Each driven wheel of a floor cleaning robot sits on a plastic arm that swings between the two cheeks of a steel bracket. One pin is the pivot. A second one, through the same cheeks, carries a rubber sleeve that ends the swing.

- The cheeks are 2.28 mm thick and measure 27.16 mm over their outer faces. Their holes are 6.1 mm.
- The arm's hole is 6.1 mm. The sleeve's bore is 6 mm.
- The arm swings through 16.5 degrees, often but slowly.
- Up to 300 N acts across the pivot at one cheek.
- Outside the outer cheek there are 7 mm to the wheel, and inside the inner cheek 4 mm are free.
- The pin must not wander out, and must come out for service with hand tools.
- Splashes of water and detergent reach it.
- With two pins a side, 8,000 are needed a year.

One pin serves as pivot and as stop, so a single turned part covers all 8,000. It is stainless 303, which cuts freely and stands the splashes.

The holes fix the diameter. At 5.96 mm the pin turns in the 6.1 mm holes and slides into the sleeve. Its section of 27.9 mm² sees 300 / 27.9 = 11 MPa in shear, and the cheek bears 300 / (5.96 x 2.28) = 22 MPa. Both are low for stainless steel.

A head of 9 x 1.5 mm stops it on the wheel side, well within the 7 mm. At the other end a groove, 5 mm in diameter and 0.75 mm wide, takes a retaining clip that pulls off sideways. The groove starts 27.36 mm under the head, so the bracket has 0.2 mm of play and isn't pinched. It also lies outside the cheeks, where the pin carries no cross load. Another 1.5 mm of pin backs the groove, with a chamfer to find the holes.

The part in FreeCAD (millimetres):

```python
"""Arm pin."""

import FreeCAD as App
import Part
from FreeCAD import Vector

STEEL = 2.28
ARM_W = 22
PIN_D = 6
BRACKET_W = ARM_W + 0.6
PIN_GRIP, PIN_HEAD, PIN_END = BRACKET_W + 2 * STEEL + 0.2, (9, 1.5), 1.5
CLIP_GROOVE = (5, 0.75)  # DIN 6799 5


def turned(*corners):
    """Revolves a section of (radius, z) about the z axis."""
    points = [Vector(x, 0, z) for x, z in corners]
    section = Part.Face(Part.makePolygon(points + points[:1]))
    return section.revolve(Vector(0, 0, 0), Vector(0, 0, 1), 360)


def make_arm_pin():
    """z = 0 lies under the head."""
    r, (head, high), (groove, wide) = PIN_D / 2 - 0.02, PIN_HEAD, CLIP_GROOVE
    end = PIN_GRIP + wide + PIN_END
    return turned(
        (0, -high),
        (head / 2, -high),
        (head / 2, 0),
        (r, 0),
        (r, PIN_GRIP),
        (groove / 2, PIN_GRIP),
        (groove / 2, PIN_GRIP + wide),
        (r, PIN_GRIP + wide),
        (r, end - 0.5),
        (r - 0.5, end),
        (0, end),
    )


result = make_arm_pin()
Part.show(result)
```
